This part carries the first joint of a wheelchair-mounted arm above its foot, inside a thin cover. Heights are from the chair bracket, angles from +X.

- Foot: flange up to 5 mm, then a 70.57 mm spigot to 16 mm with M3 threads at height 10.5, at ±22.5°, ±67.5° and ±112.5°.
- Joint: a 74.9 mm barrel, its rear face at 116.5, its split at 130. It has a 2 mm pin, 2 mm proud, at height 125.5 and 105°, and M3 threads at that height, 45°, 90° and 135° to either side.
- A rubber ring grips a 79.6 mm collar above 121.
- Cover: 76 mm bore, 77.6 mm over its top 10 mm, ending at 121. Its M3 screws sit at 0° (heights 68 and 84) and at ±50° and ±125° (height 92).
- Connectors enter from −X through the cover's flat, whose inner face is at x = −27 up to height 79, then slopes out to the bore by 90.
- Peak moment 37 N m, tilting or twisting.
- 60 a year.

The joint needs a rigid, round seat, so the body is a 6061-T6 tube, 75.6 mm outside with a 70 mm bore. Turning from stock tube leaves that bore as it comes.

The top is bored to 75 mm, with a shoulder at 116.5 for the barrel. The wall is thinnest just below the collar, at 1.2 mm: 37 N m makes a shear stress of only 3.4 MPa there. Six countersunk M3 share 37 N m / 37.5 mm, about 165 N each, and lie flush under the rubber ring. A slot open to the top takes the pin.

One side is milled away at x = −26.7 up to height 92, which makes room for the connectors and clears the cover's flat by 0.3 mm. An open tube twists easily if its ends can warp; here the closed ring above the opening and the screwed-in foot below restrain them.

The cover's screws go into threads in the wall. Anodising finishes the part.

The part in build123d (millimetres):

```python
"""Base body."""

import math
from types import SimpleNamespace
from build123d import *

J1_HEIGHT = 130  # foot to the split of J1
J2_AT = (-3, 0, 95)  # each split in the frame of the link before it
J3_AT = (0, 0, 380)
J4_AT = (30, -40, 73)
J5_AT = (0, 0, 205)
J6_AT = (3, 50, 78)
RING_HALF = 9  # half the gap between two shells, which a joint ring fills
LARGE_LINK, SMALL_LINK = 82, 68
SHELL_WALL = 3
LARGE = SimpleNamespace(
    name="Large", d=75, link=LARGE_LINK, collar=79.6, lead_circle=62, cap_circle=62, cup=52, row=4.5, row_screw=3, waist=51.8,
    stator=50, stack=8, end_turns=4, hall=1.5, hall_bore=28.6, air_gap=35, rotor=33.8, rotor_bore=26,
    race=50, nose_bore=42, web=4.3, carrier_screw=2, carrier_circle=46, carrier_first=7.5, carrier_seat=12.5, head_pocket=5, carrier_top=16.5,
    spline=60, spline_width=5, spline_circle=54, spline_screws=8, spline_first=15, spline_screw=10, pitch_d=43.2, boss=27.2, boss_width=2, boss_circle=19.5, gear_length=12.5,
    boss_screws=8, boss_screw=4, boss_screw_length=6, boss_hole=4.5, drum_wall=4.5,
    drum=64.4, drum_bore=62.2, drum_flange=72.8, drum_circle=68.8, drum_screw=2, drum_pin=3,
    gear="strain wave reducer, flat cup component set 17, 100 to 1, 16 N m", gear_grams=(55, 15, 30),
    motor="frameless torque motor 50 x 8, bore 26, 0.21 N m per A, 0.25 N m, 24 V, Hall sensors", motor_grams=(52, 15, 22, 2),
    bearing="crossed roller bearing 50 x 61 x 5, static 3.2 kN", bearing_grams=16, rated=12, peak=37, speed=50)
SMALL = SimpleNamespace(
    name="Small", d=62, link=SMALL_LINK, collar=67.4, lead_circle=50, cap_circle=50, cup=42, row=4.2, row_screw=2.5, waist=39.4,
    stator=38, stack=6, end_turns=3, hall=1.5, hall_bore=25, air_gap=24, rotor=23.2, rotor_bore=16,
    race=40, nose_bore=34.3, web=3, carrier_screw=1.6, carrier_circle=37.2, carrier_first=0, carrier_seat=13, head_pocket=4, carrier_top=15,
    spline=50, spline_width=4.5, spline_circle=44, spline_screws=6, spline_first=15, spline_screw=8, pitch_d=35.6, boss=23, boss_width=1.6, boss_circle=17, gear_length=11,
    boss_screws=9, boss_screw=3, boss_screw_length=5, boss_hole=3.4, drum_wall=3.9,
    drum=53.8, drum_bore=52, drum_flange=60.4, drum_circle=57.2, drum_screw=1.6, drum_pin=2.5,
    gear="strain wave reducer, flat cup component set 14, 100 to 1, 5.4 N m", gear_grams=(34, 9, 17),
    motor="frameless torque motor 38 x 6, bore 16, 0.11 N m per A, 0.1 N m, 24 V, Hall sensors", motor_grams=(25, 7, 10, 1.5),
    bearing="crossed roller bearing 40 x 51 x 5, static 2.6 kN", bearing_grams=13, rated=5, peak=19, speed=70)
EDGE = 0.3  # lead-in on every turned edge, and the break of a milled one
ROW_PLACES = 8
PIN = 2
PIN_SLOT = 5.7
SOCKET_DEPTH = 13.5
SOCKET_MOUTH = 0.3
SOCKET_END = 19
STACK_REAR = -9
RACE_SECTION = 5.5
BALL_WIDTH = 3.5
WAVE_HEIGHT, CAP_LIP = 0.6, 0.7
GEAR_PILOT = 11
BOARD = 1
STANDOFF = 6
FILM = 0.25
TRACK_BAND = 6
for m in (LARGE, SMALL):
    m.tube = m.race + 3
    m.race_out = m.race + 2 * RACE_SECTION
    m.winding = m.stator - 3.4
    m.cap_inside = STACK_REAR - m.end_turns - m.hall - 0.5
    m.cap_end = m.cap_inside - BALL_WIDTH - WAVE_HEIGHT - CAP_LIP
    m.spline_top = m.carrier_top + m.spline_width
    m.gear_face = m.carrier_top + m.gear_length
    m.drum_step = m.spline_top + 3.6
    m.drum_top = m.gear_face + m.drum_wall
    m.output_board, m.driver_board = m.drum_top + FILM, m.cap_end - FILM
    m.main_board = m.driver_board - BOARD - STANDOFF
    m.lap = m.d + 2.4
    m.shoulder = m.d - 1.2
    m.tracks = m.tube / 2 + 0.8  # radius at which the slip ring's tracks begin
    m.magnet_bore = 2 * (m.tracks + TRACK_BAND) + 0.6
    m.output_lead_circle = m.drum_circle - 0.6
    m.track_lead_circle = m.drum_circle + 1.4
    m.key_circle = m.drum_flange - 1
    m.lands = m.output_lead_circle / 2 + 0.3  # radius at which the leads are soldered to the track ring
    m.boss_rim = min(m.collar, m.link - 1.2)
    m.pilot = GEAR_PILOT
FOOT = 5
FOOT_TOP = 16
BASE_D = 75.6
BASE_BORE = 70
BASE_SEAT = 70.6
BASE_OPEN = 92
FOOT_ROW = 10.5
FOOT_ANGLES = (22.5, 67.5, 112.5, -22.5, -67.5, -112.5)
BASE_FLAT = 30
BASE_CUT = BASE_FLAT - SHELL_WALL - 0.3
SLEEVE_SCREWS = [(0, 84), (0, 68), (50, 92), (-50, 92), (125, 92), (-125, 92)]  # angle, height
ARM_PINS = (30, 180)  # where the two sockets' pin slots lie, about X from +Z
PITCH = {1.6: 0.35, 2: 0.4, 2.5: 0.45, 3: 0.5, 4: 0.7, 6: 1}
CLEARANCE = {1.6: 1.8, 2: 2.2, 2.5: 2.8, 3: 3.3}
FLAT_HEAD = {2: (4.48, 1.3), 2.5: (5.6, 1.5), 3: (6.72, 2)}  # ISO 10642: head, key
UP = (Align.CENTER, Align.CENTER, Align.MIN)
OVER = Rot(180, 0, 0)


def broken(profile, size=EDGE):
    """A counter-clockwise (r, z) profile with its outside corners chamfered."""
    points = []
    for a, b, c in zip(profile[-1:] + profile[:-1], profile, profile[1:] + profile[:1]):
        before, after = math.dist(a, b), math.dist(b, c)
        if b[0] and (b[0] - a[0]) * (c[1] - b[1]) - (b[1] - a[1]) * (c[0] - b[0]) > 0.9 * before * after:
            cut = min(size, round(before * 0.35, 2), round(after * 0.35, 2))
            points += [(b[0] + (p[0] - b[0]) * cut / length, b[1] + (p[1] - b[1]) * cut / length) for p, length in ((a, before), (c, after))]
        else:
            points.append(b)
    return points


def stepped(outside_steps, bore_steps=()):
    """The profile of a round piece from its steps (diameter, z from, z to), listed upward."""
    up = [(d / 2, z) for d, *ends in outside_steps for z in ends]
    down = [(d / 2, z) for d, *ends in bore_steps or [(0, up[0][1], up[-1][1])] for z in ends]
    return broken(up + down[::-1])


def section(profile):
    with BuildSketch(Plane.XZ) as sketch:
        Polygon(*profile, align=None)
    return sketch.sketch


def round_about(d, z, angles):
    return [Rot(0, 0, angle) * Pos(d / 2, 0, z) for angle in angles]


def spaced(count, first=0):
    return [first + 360 * k / count for k in range(count)]


def radial(d, z, angles):
    return [place * Rot(0, 90, 0) for place in round_about(d, z, angles)]


def plain(places, d, depth, sink=0, blind=False, ream=False):
    """Holes that run down -Z of their places."""
    return [SimpleNamespace(place=place, d=d, depth=depth, sink=sink, blind=blind, ream=ream, tap=0, thread=0) for place in places]


def tapped(places, size, thread, blind=False):
    depth = thread + 1.5 * PITCH[size] + 0.05 if blind else thread
    return [SimpleNamespace(place=place, d=size - PITCH[size], depth=depth, sink=0, blind=blind, ream=False, tap=size, thread=thread) for place in places]


def sunk(places, size, depth):
    return plain(places, CLEARANCE[size], depth, sink=FLAT_HEAD[size][0])


def drill(holes):
    cutters = []
    for hole in holes:
        r = hole.d / 2
        mouth = [(hole.sink / 2, 0.5), (hole.sink / 2, 0), (r, r - hole.sink / 2)] if hole.sink else [(hole.tap / 2 or r, 0.5)]
        thread = [(hole.tap / 2, -hole.thread)] + [(r, -hole.thread)] * hole.blind if hole.tap else []
        end = [(r, -hole.depth), (0, -hole.depth - 0.6 * r)] if hole.blind else [(r, -hole.depth)] * (not hole.tap) + [(0, -hole.depth)]
        outline_of = Face(Wire.make_polygon([(x, 0, z) for x, z in [(0, 0.5), *mouth, *thread, *end]]))
        cutters.append(Solid.revolve(outline_of, 360, Axis.Z).moved(hole.place))
    if cutters:
        add(cutters, mode=Mode.SUBTRACT)


ROW_ANGLES = [angle for angle in spaced(ROW_PLACES) if angle % 180]


def socket_holes(m, at=Location()):
    return sunk([at * place for place in radial(m.collar, m.row, ROW_ANGLES)], m.row_screw, (m.collar - m.d) / 2 + 0.3)


def pin_slot(m, at=Location()):
    with Locations(at * Pos((m.d + m.collar) / 4, 0, 0)):
        Box(6, PIN + 0.1, PIN_SLOT, align=UP, mode=Mode.SUBTRACT)


def seat(origin, axis, pin):
    """A joint's split in a link's frame: Z toward the module's output end, X toward its pin."""
    return Plane(origin, x_dir=pin, z_dir=axis).location


def about_x(angle):
    return Vector(0, 0, 1).rotate(Axis.X, angle)


INPUT_SEATS = [seat((0, 0, J1_HEIGHT), (0, 0, 1), Vector(1, 0, 0).rotate(Axis.Z, 105)), seat(J2_AT, (-1, 0, 0), (0, 0, -1)), seat(J3_AT, (1, 0, 0), about_x(ARM_PINS[1])),
               seat(J4_AT, (0, 0, 1), (0, 1, 0)), seat(J5_AT, (1, 0, 0), (0, 0, -1)), seat(J6_AT, (0, 0, 1), (1, -1, 0))]
BASE_SOCKET = INPUT_SEATS[0] * OVER


def base_body_profile():
    """A tube that stands on the foot and is bored as the socket of J1, so that the arm is carried in metal."""
    mouth, collar, lap, shoulder = (J1_HEIGHT - depth for depth in (SOCKET_MOUTH, RING_HALF, SOCKET_END, SOCKET_DEPTH))
    return stepped([(BASE_D, FOOT, lap), (LARGE.lap, lap, collar), (LARGE.collar, collar, mouth)], [(BASE_SEAT, FOOT, FOOT_TOP + 0.5), (BASE_BORE, FOOT_TOP + 0.5, shoulder), (LARGE.d, shoulder, mouth)])


def sleeve_screw_places(d):
    return [radial(d, z, [angle])[0] for angle, z in SLEEVE_SCREWS]


FOOT_SCREWS = radial(BASE_D - 0.4, FOOT_ROW, FOOT_ANGLES)


def base_body_holes():
    wall = (BASE_D - BASE_BORE) / 2 + 0.2
    return sunk(FOOT_SCREWS, 3, wall) + tapped(sleeve_screw_places(BASE_D), 3, wall) + socket_holes(LARGE, BASE_SOCKET)


def inlet_side(top):
    with Locations((-BASE_CUT, 0, FOOT)):
        Box(LARGE_LINK, LARGE_LINK, top - FOOT, align=(Align.MAX, Align.CENTER, Align.MIN), mode=Mode.SUBTRACT)


with BuildPart() as body:
    revolve(section(base_body_profile()), Axis.Z)
    drill(base_body_holes())
    pin_slot(LARGE, BASE_SOCKET)
    inlet_side(BASE_OPEN)

result = body.part
```
